Please design the top of a small outrunner motor's rotor. It joins the shaft to the magnet ring and is the propeller's seat. It turns at 27,000 rpm with 0.15 N m, and the coils beneath need cooling air. We build 4,000 a year.

Depths are in mm below the propeller's seating face:
- Shaft: ground to 5.23 where the cap holds it, with a 6.8 flange whose upper face is at 3.3. The nut above the propeller pulls the flange up against the cap.
- Steel ring: 28 outside, 26 bore, upper end at 3.8.
- Fourteen magnets, 4.4 wide, are glued inside the ring with their upper ends at 5.5. They must be evenly spaced.
- Stator: 23 across, top at 5.6; its coils reach up to 4.2 within a 21.4 circle.

The propeller's hub is 13.5 across. Ring and shaft must run true to each other, and dust and wet grass get in.

True running decides the process. Bore and ring spigot are turned, then the openings are milled. The bore is 5.2 mm, a 0.03 mm press on the shaft, and 3.3 mm long, so the flange meets its lower end. The spigot is 26.04 mm, a 0.04 mm press in the ring.

The spigot ends in a comb of fourteen notches, 4.5 mm wide and 1 mm deep. They space the magnets and stop them at the right depth. Aluminium 7075-T6 is not magnetic, so the comb does not bridge the poles. Its 24 mm inside clears the stator by 0.5 mm.

Six spokes, 4 mm wide with arrow-shaped ends, leave openings for air. Torque puts only 0.15/(6 × 0.012) = 2 N on each. Their underside is 2.5 mm below the seat, 1.7 mm above the coils. The top is flat over 12 mm for the propeller and then slopes to the rim.

The model, in CadQuery:

```python
"""Bell cap. z runs up from the motor's mounting face; the propeller's seating face is at z = 16.7 (CAP_Z)."""

import math
import cadquery as cq

BELL_D = 28
RING_ID = 26
RING_Z = (4.6, 12.9)
RIM_Z, RIM_ID, CAP_Z = 13.7, 24, 16.7
SPIGOT_Z, COMB_Z, COMB_PLAY = 11.2, 10.2, 0.1  # the spigot in the flux ring ends in a comb that spaces the magnets
CAP_FLAT_D, CAP_EDGE_Z = 12, 14.8
CAP_HUB_D, CAP_HUB_Z, CAP_CEILING, CAP_BORE = 8.4, 13.4, 14.2, 5.2
SPOKES = 6
SPOKE_HALF = [(9.1, 2, 0.8), (10, 3.4, 0.3), (13.8, 0.3)]
SPOKE_ROOT_R, SPOKE_CHAMFER = 2.2, 0.2
RING_PRESS = 0.04
MAGNETS = 14
MAGNET_W = 4.4
LEAD_IN = 0.3


def turned(profile):
    """The solid of a half section of (radius, z) points, revolved about z."""
    return cq.Workplane("XZ").polyline(profile).close().revolve(360, (0, 0, 0), (0, 1, 0))


def cap_spokes():
    """Six arrow-headed spokes, seen from above."""
    half, step = SPOKE_HALF[0][1], 2 * math.pi / SPOKES
    root = (half / math.tan(step / 2), half)
    spoke = [*[(p[0], -p[1]) for p in SPOKE_HALF], *[p[:2] for p in SPOKE_HALF[::-1]], root]
    points = [
        (x * math.cos(step * k) - y * math.sin(step * k), x * math.sin(step * k) + y * math.cos(step * k))
        for k in range(SPOKES)
        for x, y in spoke
    ]
    body = cq.Workplane("XY", origin=(0, 0, RIM_Z)).polyline(points).close().extrude(CAP_Z)
    for x, y, radius in [(*root, SPOKE_ROOT_R), *SPOKE_HALF[:2]]:
        reach = math.hypot(x, y)
        body = (
            body.edges("|Z")
            .filter(lambda e: abs(math.hypot(e.Center().x, e.Center().y) - reach) < 0.01)
            .fillet(radius)
        )
    return body


bore, rim, spigot = CAP_BORE / 2, BELL_D / 2, (RING_ID + RING_PRESS) / 2
spokes = (
    turned([(0, RIM_Z), (rim, RIM_Z), (rim, CAP_EDGE_Z), (CAP_FLAT_D / 2, CAP_Z), (0, CAP_Z)])
    .intersect(cap_spokes())
    .faces("%CONE")
    .edges()
    .filter(lambda e: e.geomType() not in ("CIRCLE", "LINE"))
    .chamfer(SPOKE_CHAMFER)
)

hub = cq.Workplane("XY", origin=(0, 0, CAP_HUB_Z)).circle(CAP_HUB_D / 2).extrude(CAP_CEILING - CAP_HUB_Z)
magnet_notches = (
    cq.Workplane("XY", origin=(0, 0, COMB_Z))
    .polarArray(RIM_ID / 2, 0, 360, MAGNETS)
    .rect(BELL_D - RIM_ID, MAGNET_W + COMB_PLAY)
    .extrude(SPIGOT_Z - COMB_Z)
)
cap = (
    turned([(RIM_ID / 2, COMB_Z), (spigot - LEAD_IN, COMB_Z), (spigot, COMB_Z + LEAD_IN), (spigot, RING_Z[1]), (rim, RING_Z[1]), (rim, RIM_Z), (RIM_ID / 2, RIM_Z)])
    .union(spokes)
    .cut(turned([(0, RIM_Z), (RIM_ID / 2, RIM_Z), (RIM_ID / 2, CAP_CEILING), (0, CAP_CEILING)]))
    .union(hub)
    .cut(turned([(0, CAP_HUB_Z), (bore + LEAD_IN, CAP_HUB_Z), (bore, CAP_HUB_Z + LEAD_IN), (bore, CAP_Z - LEAD_IN), (bore + LEAD_IN, CAP_Z), (0, CAP_Z)]))
    .cut(magnet_notches)
)

result = cap
```
